This is the pivot for a swinging end stop on a robot's waist. The stop is a steel plate 38.1 mm thick with a 40.3 mm bore, and it must swing freely against the flat face of an iron casting. The casting offers a 40 mm socket, straight for 39.4 mm and ending in a 118° drill cone, with an M12 thread beyond it. In normal stops the plate puts up to 35 kN across the pivot; in a crash it may be about 170 kN, and the pivot must survive that. The far end of the pivot is unsupported. We need 400 a year, for dusty halls.

The pivot is a cantilever, so bending at the casting's face decides it. The plate's middle lies about 19.5 mm out. With a 39.96 mm body and a 13.5 mm hole, 35 kN gives 35,000 × 19.5 / 6,180 = 110 MPa. A crash of 170 kN gives about 540 MPa, which calls for quenched and tempered 42CrMo4.

The body reaches 40 mm into the socket, where its 1 mm end chamfer lands on the drill's cone. Outside, 39.5 mm stay free for the plate, which leaves 1.4 mm of play. A collar of 54 mm, 7.5 mm thick, keeps the plate on. One M12 screw passes through the hole and only holds the bush in; the socket takes the side load. All of it is turned and drilled from bar, then blackened.

The part in CadQuery (millimetres):

```python
"""Pawl bush."""

import cadquery as cq

CLEAR = {3: 3.4, 4: 4.5, 5: 5.5, 6: 6.6, 8: 9, 10: 11, 12: 13.5, 16: 17.5, 20: 22}
SLIP = 0.04

PAWL_ROOM = 39
PAWL_BUSH_D = 40
PAWL_SOCKET = 40
HEAD_D = 54
LEAD = 1

shank = (
    cq.Workplane("XY", origin=(0, 0, -PAWL_SOCKET))
    .circle((PAWL_BUSH_D - SLIP) / 2)
    .extrude(PAWL_SOCKET + PAWL_ROOM + 0.5)
    .faces("<Z")
    .chamfer(LEAD)
)

head = (
    cq.Workplane("XY", origin=(0, 0, PAWL_ROOM + 0.5))
    .circle(HEAD_D / 2)
    .extrude(7.5)
    .edges("%CIRCLE")
    .chamfer(LEAD)
)

result = (
    shank.union(head)
    .faces(">Z")
    .workplane(origin=(0, 0, PAWL_ROOM + 8))
    .hole(CLEAR[12])
)
```
